A therapy arm hangs from a carriage that slides sideways on a rail. Design the member under the rail. Datum: the middle of its top face.

- It is welded across the top of a 60 mm square steel mast.
- Rail: 20 mm wide, 570 mm long, on the centre line, with ten M5 screws at 60 mm pitch, the inner two 30 mm each side of the middle.
- Rubber end buffers: M6 studs, 10 mm long, 297 mm each side.
- The carriage travels 250 mm each way and must lock every 20 mm. Its spring pin, 5 mm thick, points down 19 mm behind the rail's centre line and 65 mm to the right of the carriage's middle.
- An electrics panel is held to the front face by M5 screws 320 mm each side, 20 mm below the top.
- Load: 265 N down at the carriage, with a twist of about 190 N m, when someone leans on the arm's far end.
- Length at most 720 mm.
- Yearly need: 200.

Twist is the main load here, so I choose a closed tube. An open channel of the same weight would twist far more. A 60 × 40 × 5 tube in S235 matches the mast's width for welding. Its shear stress is 190,000 / (2 × 55 × 35 × 5) = 10 MPa.

The 5 mm wall is set by the threads. It gives the rail's M5 screws six turns and the buffers' M6 studs five, with no nuts inside the tube. At 700 mm long, the beam reaches past the panel's screws and stays within the room.

For the side lock I drill 26 holes of 5.5 mm at 20 mm pitch. The row runs from 315 mm on one side to 185 mm on the other, because the pin sits 65 mm off the carriage's middle. The holes lie on the flat between the rail's edge and the tube's rounded corner. Saw, drill and tap shape it, with no tooling.

The model, in CadQuery:

```python
"""Cross beam. The origin is the middle of the tube, 20 below the brief's datum; x points forward and z up."""

import cadquery as cq

SIDE_REACH, SIDE_PITCH = 250, 20
MAST_FOOT_T = 10
MAST_W = 60
MAST_L = 320
BEAM_H, BEAM_WALL, BEAM_L = 40, 5, 700
BEAM_TOP = MAST_FOOT_T + MAST_L + BEAM_H
RAIL_PITCH = 60
RAIL_BOLTS = [RAIL_PITCH * (k - 4.5) for k in range(10)]
BLOCK_L = 77.5
BUFFER_D = 16
BUFFER_Y = SIDE_REACH + BLOCK_L / 2 + BUFFER_D / 2
SIDE_LOCK = (-19, -65)
PANEL_X = MAST_W / 2
PANEL_BOLTS = [(-320, BEAM_TOP - BEAM_H / 2), (320, BEAM_TOP - BEAM_H / 2), (0, 60), (0, 280)]
PLUNGER_HOLE = 5.5

bore = (
    cq.Workplane("XY")
    .box(MAST_W - 2 * BEAM_WALL, BEAM_L, BEAM_H - 2 * BEAM_WALL)
    .edges("|Y")
    .fillet(0.5 * BEAM_WALL)
)

part = (
    cq.Workplane("XY")
    .box(MAST_W, BEAM_L, BEAM_H)
    .edges("|Y")
    .fillet(1.5 * BEAM_WALL)
    .cut(bore)
)

part = (
    part.copyWorkplane(cq.Workplane("XY", origin=(0, 0, BEAM_H / 2)))
    .pushPoints([(0, y) for y in RAIL_BOLTS])
    .circle(5 / 2)
    .cutBlind(-BEAM_WALL)
    .pushPoints([(0, -BUFFER_Y), (0, BUFFER_Y)])
    .circle(6 / 2)
    .cutBlind(-BEAM_WALL)
    .pushPoints([(SIDE_LOCK[0], SIDE_LOCK[1] + y) for y in range(-SIDE_REACH, SIDE_REACH + 1, SIDE_PITCH)])
    .circle(PLUNGER_HOLE / 2)
    .cutBlind(-BEAM_WALL)
)

part = (
    part.copyWorkplane(cq.Workplane("YZ", origin=(PANEL_X, 0, 0)))
    .pushPoints([(y, 0) for y, _ in PANEL_BOLTS[:2]])
    .circle(5 / 2)
    .cutBlind(-BEAM_WALL)
)

result = part
```
